This part joins a planetary gear motor to the end face of a gear case in an exoskeleton's joint drive. Datum is the motor's axis, with h as height and y across. The gearhead is 52 mm in diameter, with a 32 mm pilot 3 mm high and four M5 threads, 10 mm deep, on a 45 mm circle at 45°. The case has M4 threads at h = ±16, y = ±26 and two pressed 4 mm dowels at h = 0, y = ±26, which stand 7 mm out. It also has a 37 mm bearing bore, whose last spacer ring, 34 mm inside, must be held in. The pinion and its bearing's inner ring, up to 30 mm across, turn in that bore and stand up to 4.5 mm out of the case. The peak torque is 43 N m. Room is 29 mm above and below the axis and 34 mm to each side. Any plate must fit any case. It works in a closed, greasy housing; 400 are needed a year.

Gearhead and bearing bore must share one axis, so pilot bore and dowel holes are machined in one set-up. I mill the plate from 7075-T6: 50 mm high, 64 across and 8 thick, with 6 mm corners.

The gearhead's M5 screws are countersunk, because their heads lie on the face that meets the case. Each countersink ends 0.9 mm from the 32 mm bore, as close as I want it. Between the countersinks the rim of the bore still backs the spacer ring. The M4 screws come from the other side, and their 7 mm heads pass the gearhead with 1 mm to spare.

The dowels take the torque: 43 / 0.052 = 0.83 kN each, or 66 MPa in a 4 mm pin. Their holes are reamed to 4.03 mm, so the plate slips on and off, and 8 mm of thickness covers the dowels' 7 mm. An m6 pin of up to 4.012 mm leaves 0.018 mm of play, so for any plate to fit any case, both must hold the 52 mm between the dowels to ±0.009 mm. The plate can't be much thinner: 8 - 3 - 4.5 = 0.5 mm is left between the gearhead's pilot and the turning pinion.

The part in CadQuery (millimetres):

```python
"""Motor plate, lying flat: x runs along the height h, y across, z from the case's face to the gearhead."""

import cadquery as cq

SIDES = (-1, 1)  # right, left
CLEAR = {3: 3.4, 4: 4.5, 5: 5.5, 6: 6.6, 8: 9}  # ISO 273, medium
SINK = 2.24  # head of an ISO 10642 screw, in diameters
LEAD_IN, EDGE_BREAK = 0.5, 0.3
DOWEL_PLAY = 0.03  # a pair of dowels is pressed into one piece and slips into the other


def paired(*points):
    return [(x, s * y) for x, y in points for s in SIDES]


TAIL_HALF = 32
PLATE_T, PLATE_H = 8, 50
GEARHEAD_PILOT = 32
GEARHEAD_CIRCLE = 45
PLATE_SCREWS, PLATE_DOWELS = paired((-16, 26), (16, 26)), paired((0, 26))

dowel = 4 + DOWEL_PLAY

plate = (
    cq.Workplane("XY")
    .box(PLATE_H, 2 * TAIL_HALF, PLATE_T, centered=(True, True, False))
    .edges("|Z")
    .fillet(6)
    .faces(">Z")
    .workplane(origin=(0, 0, 0))
    .cskHole(GEARHEAD_PILOT, GEARHEAD_PILOT + 2 * LEAD_IN, 90)
)

# gearhead
plate = (
    plate.faces("<Z")
    .workplane(origin=(0, 0, 0))
    .polarArray(GEARHEAD_CIRCLE / 2, 45, 360, 4)
    .cskHole(CLEAR[5], SINK * 5, 90)
)

# case
plate = (
    plate.faces("<Z")
    .workplane(origin=(0, 0, 0))
    .pushPoints(PLATE_SCREWS)
    .hole(CLEAR[4])
)

# dowels
plate = (
    plate.faces("<Z")
    .workplane(origin=(0, 0, 0))
    .pushPoints(PLATE_DOWELS)
    .cskHole(dowel, dowel + 2 * EDGE_BREAK, 90)
)

result = plate
```
